Rim for an 85 mm buggy wheel on a classroom robot car. Datum: the wheel's middle plane, in mm.

- Hub: a 12 mm hexagon drives it, 13.6 across its corners and 6 long. Its end face stands 10.3 outboard and has an M4 thread and a 1.6 chamfer.
- The wheel must come off with one screw. The stock washer is 9 in diameter.
- Tyre: 37.5 wide, glued on. Its two beads have a 55.6 bore and measure 31.9 over their outer faces. Beyond them it is open to 60.1 for the rim's edges.
- A soft foam ring fills the space between the beads.
- Load 18 N, stall torque 0.4 N m, 350 rpm, frequent knocks.
- The outboard face is seen.
- 8,000 a year, at low cost.

At 8,000 a year a mould pays, and ABS is tough against knocks and takes paint well. The cavity forms the visible face and the core the inside. The bed between the lips is an undercut, so two slides form it.

The tyre sets the bed: 55.5 mm in diameter and 31.9 mm wide, between 60 mm lips that are 2.3 mm thick. The barrel's wall is 1.6 mm. Five spokes, 8 mm wide, join it to the hub, with R4 in the corners of the windows.

The hexagon's socket is 12.2 mm across flats and 5 mm deep, with an even 1.8 mm wall. Its corners and floor have R0.9, which the hexagon's chamfer clears. The screw clamps 2.3 mm of plastic through a 4.3 mm hole, and its washer bears on a raised 9.5 mm seat. Five shallow dimples imitate wheel studs.

The model, in CadQuery:

```python
"""Rim."""

from math import cos, pi, radians, tan
import cadquery as cq

SIDES = LEFT, RIGHT = -1, 1
M4_CLEAR = 4.3
DRAFT = 1
RIM_W, LIP_D, BEAD_D, RIM_WALL = 36.5, 60, 55.5, 1.6
RIM_STEP_D, RIM_STEP_H, RIM_FILLET, ROOT_FILLET = 55, 0.7, 0.6, 0.4
LIP_H = RIM_STEP_H + RIM_WALL  # a whole wall lies between the face's step and the bead's seat
DISH_RIM_Z, DISH_WALL = 15.5, 2
HUB_D, HUB_TOP, HUB_WELL_D, HUB_SEAT_D, HUB_SEAT_Z, HUB_FLOOR_Z = 26, 14, 21, 9.5, 12.6, 10.3
DISH_HUB_Z = HUB_FLOOR_Z + DISH_WALL
SOCKET_AF, SOCKET_L, SOCKET_WALL, SOCKET_FILLET = 12.2, 5, 1.8, 0.9
SPOKES, SPOKE_W, SPOKE_ROOT_D, SPOKE_FILLET = 5, 8, 30, 4
LUG_PCD, LUG_D, LUG_DEPTH = 15.5, 3.6, 0.8


def both_sides(*points):
    """Each point, and its twin across the wheel's middle plane."""
    return [(x, side * y) for x, y in points for side in (SIDES if y else (RIGHT,))]


def rim_inside():
    """The rim's inboard faces, from the axis to the inner lip, as (r, z)."""
    slope, bore, under = tan(radians(DRAFT / 2)), BEAD_D / 2 - RIM_WALL, DISH_RIM_Z - DISH_WALL
    step = RIM_STEP_H - RIM_W / 2
    return [(0, HUB_FLOOR_Z), (HUB_D / 2, HUB_FLOOR_Z), (bore - (under - step) * slope, under),
            (bore, step), (RIM_STEP_D / 2, step), (RIM_STEP_D / 2 + 0.4, -RIM_W / 2)]


def at_height(z):
    return cq.Workplane("XY", origin=(0, 0, z))


def fillet_corner(sketch, corner, radius):
    nearest = cq.selectors.NearestToPointSelector((*corner, 0))
    return sketch.reset().vertices(nearest).fillet(radius).reset()


def rim_socket():
    # 12 mm wheel hexagon, rounded in its corners and round its floor
    mouth_af = SOCKET_AF + 2 * SOCKET_L * tan(radians(DRAFT / 2))
    return (
        at_height(HUB_FLOOR_Z - SOCKET_L)
        .polygon(6, mouth_af / cos(pi / 6))
        .extrude(SOCKET_L, taper=DRAFT / 2)
        .edges("not <Z")
        .fillet(SOCKET_FILLET)
    )


half, lip, bead, inside = RIM_W / 2, LIP_D / 2, BEAD_D / 2, rim_inside()
bore, lip_in = inside[2][0], half - LIP_H + (lip - bead) * tan(radians(DRAFT))

section = cq.Sketch().polygon([
    *inside, (lip, -half), (lip, -lip_in), (bead, LIP_H - half), (bead, half - LIP_H), (lip, lip_in), (lip, half),
    (RIM_STEP_D / 2 + 0.4, half), (RIM_STEP_D / 2, half - RIM_STEP_H), (bore + 0.4, half - RIM_STEP_H), (bore, DISH_RIM_Z),
    (HUB_D / 2, DISH_HUB_Z), (HUB_D / 2 - 0.4, HUB_TOP), (HUB_WELL_D / 2 + 1.2, HUB_TOP), (HUB_WELL_D / 2, DISH_HUB_Z),
    (HUB_SEAT_D / 2 + 0.3, DISH_HUB_Z), (HUB_SEAT_D / 2, HUB_SEAT_Z), (0, HUB_SEAT_Z), inside[0],
])
for corner in [(lip, half), (bore, DISH_RIM_Z), (HUB_D / 2, DISH_HUB_Z), (HUB_WELL_D / 2, DISH_HUB_Z), inside[2]]:
    section = fillet_corner(section, corner, RIM_FILLET)
for corner in both_sides((bead, half - LIP_H), (RIM_STEP_D / 2, half - RIM_STEP_H)):  # the lips' roots
    section = fillet_corner(section, corner, ROOT_FILLET)
rim = cq.Workplane("XZ").placeSketch(section).revolve(360, (0, 0, 0), (0, 1, 0))

windows = (  # between the spokes
    cq.Sketch()
    .circle(bore - RIM_FILLET - 0.2)
    .circle(SPOKE_ROOT_D / 2, mode="s")
    .parray(lip / 2, 0, 360, SPOKES)
    .rect(lip, SPOKE_W, mode="s")
    .reset()
    .vertices()
    .fillet(SPOKE_FILLET)
    .reset()
)
rim = rim.cut(at_height(DISH_RIM_Z).placeSketch(windows).extrude(HUB_FLOOR_Z - DISH_RIM_Z, taper=2 * DRAFT))

boss = (  # an even wall round the socket
    cq.Sketch()
    .regularPolygon((SOCKET_AF / 2 + SOCKET_WALL) / cos(pi / 6), 6, angle=90)
    .vertices()
    .fillet(SOCKET_FILLET + SOCKET_WALL)
    .reset()
)
reach = HUB_D / 2 - 1  # takes in the boss's root, not the hub's edge
rim = (
    rim.union(at_height(HUB_FLOOR_Z).placeSketch(boss).extrude(-SOCKET_L, taper=DRAFT))
    .edges(cq.selectors.BoxSelector(
        (-reach, -reach, HUB_FLOOR_Z - 0.1), (reach, reach, HUB_FLOOR_Z + 0.1), boundingbox=True))
    .fillet(RIM_FILLET)
    .cut(rim_socket())
    .cut(at_height(HUB_SEAT_Z).circle(M4_CLEAR / 2).extrude(HUB_FLOOR_Z - HUB_SEAT_Z))
    .cut(
        at_height(DISH_HUB_Z)
        .polarArray(LUG_PCD / 2, 180 / SPOKES, 360, SPOKES)
        .circle(LUG_D / 2)
        .extrude(-LUG_DEPTH)  # mock wheel-stud holes
    )
)

result = rim
```
